- The pilot of a hexacopter must see which end is the nose. This piece marks each of the two front arms, round the motor.
- Datum: motor axis, x outwards along the arm.
- It lies on the arm's flat top face, under two M2.5 screws at (−24.5, ±8.3), with 4.7 mm heads.
- The motor is 28 mm across. The arm ends at x = 16.5 and is up to 29 mm wide beside the motor.
- An opening for the motor's leads begins at x = −32 and must stay free.
- The propeller turns above, so nothing may stand more than 5 mm above the arm.
- No load but its own weight, the air and light knocks.
- 6,000 a year.

A flat ring reads as a shape that the plain arms don't have. It is 1.6 mm FR4 under a red solder mask, so the board shop supplies the colour and no painting follows.

The ring is 63 mm across with a band 6 mm wide. Its 25.5 mm inside radius clears the motor by 11.5 mm and passes 9 mm beyond the arm's end, so the band shows clear of the arm.

Towards the aircraft's centre it is open. Each end swells into an eye of 5.6 mm radius round its screw, which gives the 4.7 mm head a full seat. The eyes run tangent into the outer circle and blend into the inner one, and they stop short of the lead opening.

CAD program (build123d, mm):

```python
"""Tip ring. An open ring round the motor's axis, with an eye for each neck screw."""

import math
from build123d import *

PLATE = 1.6
M25_HOLE = 2.6  # drilled close, 0.1 over the M2.5 screw
MOTOR_R = 210
NECK_X, NECK_Y = 185.5, 8.3
RING_OUTER_R, RING_INNER_R, RING_BLEND_R = 31.5, 25.5, 2.5


def turned(angle, x, y=0):
    """The point (x, y) turned about the motor's axis."""
    a = math.radians(angle)
    return x * math.cos(a) - y * math.sin(a), x * math.sin(a) + y * math.cos(a)


x, y = NECK_X - MOTOR_R, NECK_Y
reach = math.hypot(x, y)
eye_r = RING_OUTER_R - reach
eye_at = math.degrees(math.atan2(y, x))
blend = RING_INNER_R - RING_BLEND_R
blend_at = eye_at - math.degrees(math.acos((reach**2 + blend**2 - (eye_r + RING_BLEND_R) ** 2) / (2 * reach * blend)))
eye = Vector(x, y)
waist = eye + (Vector(turned(blend_at, blend)) - eye).normalized() * eye_r
with BuildPart() as ring:
    with BuildSketch():
        with BuildLine():
            outside = CenterArc((0, 0), RING_OUTER_R, 0, eye_at)
            round_eye = TangentArc(outside @ 1, waist, tangent=outside % 1)
            inside = CenterArc((0, 0), RING_INNER_R, 0, blend_at)
            TangentArc(waist, inside @ 1, tangent=round_eye % 1)
            mirror(about=Plane.XZ)
        make_face()
        with Locations((x, y), (x, -y)):
            Circle(M25_HOLE / 2, mode=Mode.SUBTRACT)
    extrude(amount=PLATE)

result = ring.part
```
